Deck sheet for one corner of a car pallet. Sizes are in mm from the pallet's centre, x across and y along.
- Neighbouring sheets end at x = 479.5 and at y = 1,499.5.
- Side rail: inner face at x = 1,030. End rail: inner face at y = 2,580. A corner rail's inner face joins (1,030, 2,401) to (851, 2,580). The rails' upper edges are rounded R6, and their tops are level with the deck. From y = 1,500 toward the pallet's middle, the side rail climbs as a ramp.
- A leg post fills x 1,000 to 1,100, y 2,070 to 2,170.
- Supports below: cross ribs 40 wide at y = 1,700 and 2,115; stringers along y, 80 wide at x = 480 and 40 wide at x = 750.
- Load: a tyre with 7.7 kN, at x of about 750.
- Damp garage; 80 a year.

The tyre runs over a stringer, and the open fields beside it are only 210 mm wide toward the seam and 260 mm toward the rail. Over such short spans, 4 mm S355 sheet does.

Laser cutting gives the outline in one pass, with a notch for the leg post and a slanted edge for the corner rail. A notch 100 mm wide, like the post, would have no clearance: a tube of that size may be 0.8 mm wider, and the sheet might not drop in. So the notch is 2 mm larger on each of its three sides, reaching to x = 998 and from y = 2,068 to 2,172. Its inner corners are rounded R10 round the post's R8, which keeps the gap at 2 mm there too; the weld bridges it. Both seams keep a 1 mm gap. Along the rails the sheet reaches 0.3 mm past their inner faces, because its lower edge meets the R6 rounding there. That leaves a groove for the weld. Only beside the foot of the ramp, up to y = 1,510, does the sheet end at the rail's face, since the rounding climbs with the ramp there.

Seven 10 mm holes at 150 mm pitch lie 25 mm from the lengthwise seam, at x = 505. Through them the sheet is plug-welded to the 80 mm stringer below. The sheet is painted with the welded pallet. That paint doesn't reach between sheet and stringer, and the lengthwise seam, which is only plug-welded, would let water in there. In a damp garage a bare lap would rust. So the sheet's underside gets weld-through primer before assembly where it lies on that stringer, in a strip 40 mm wide, and the 1 mm seam is filled with paintable sealant after welding, before the top coat. The designers of the stringer and of the neighbouring sheet are asked for the same primer on their faces of the lap.

The part in CadQuery (millimetres):

```python
"""Corner deck panel. Its lap on the seam stringer is primed before welding; the lengthwise seam is sealed before the top coat."""

import math
import cadquery as cq

PALLET_L = 5300
PALLET_W = 2200
PALLET_CUT = 220
RAIL = (70, 90, 4, 6)  # tube: width, height, wall, corner radius
RAMP_Y = 1500
RAIL_IN = PALLET_W / 2 - RAIL[0]
MITRE = 22.5
MITRE_BACK = RAIL[0] / 2 * math.tan(math.radians(MITRE))
TAIL_END, END_RAIL_X = PALLET_L / 2 - PALLET_CUT - MITRE_BACK, PALLET_W / 2 - PALLET_CUT - MITRE_BACK
LEG_Y = 2120
POST = (100, 100, 5, 8)
POST_GAP = 2  # between the notch and the leg post, whose tube may be 0.8 wider; the weld bridges it
PANEL_T, SEAM_X, CROSS_SEAM_Y, PANEL_GAP, PLUG_D, PLUG_PITCH, PLUG_EDGE = 4, 480, 1500, 1, 10, 150, 25

FLARE = RAIL[3] - math.sqrt(RAIL[3] ** 2 - (RAIL[3] - PANEL_T) ** 2)  # the panels reach up to the rails' rounded edges
PANEL_END = PALLET_L / 2 - RAIL[0] + FLARE
PANEL_SIDE = SEAM_X + PANEL_GAP / 2
PANEL_FROM = CROSS_SEAM_Y + PANEL_GAP / 2
PLUG_YS = [(k + 0.5) * PLUG_PITCH for k in range(-17, 17)]  # a row of plug welds on each side of the lengthwise seams; the cross seams are butt-welded
END_PLUG_YS = [y for y in PLUG_YS if y > CROSS_SEAM_Y]

notch_x, notch_half = PALLET_W / 2 - POST[0] - POST_GAP, POST[0] / 2 + POST_GAP
side, back = RAIL_IN + FLARE, MITRE_BACK - FLARE * math.tan(math.radians(MITRE))
edge = [(PANEL_SIDE, PANEL_FROM), (RAIL_IN, PANEL_FROM), (RAIL_IN, RAMP_Y + 10), (side, RAMP_Y + 30), (side, LEG_Y - notch_half), (notch_x, LEG_Y - notch_half), (notch_x, LEG_Y + notch_half), (side, LEG_Y + notch_half),
        (side, TAIL_END - back), (END_RAIL_X - back, PANEL_END), (PANEL_SIDE, PANEL_END)]
panel = (
    cq.Workplane("XY")
    .polyline(edge)
    .close()
    .extrude(PANEL_T)
    .edges("|Z")
    .filter(lambda e: abs(e.Center().x - notch_x) < 0.01)
    .fillet(POST[3] + POST_GAP)  # round the post's corners
    .faces(">Z")
    .workplane(origin=(0, 0, 0))
    .pushPoints([(SEAM_X + PLUG_EDGE, y) for y in END_PLUG_YS])
    .hole(PLUG_D)
)

result = panel
```
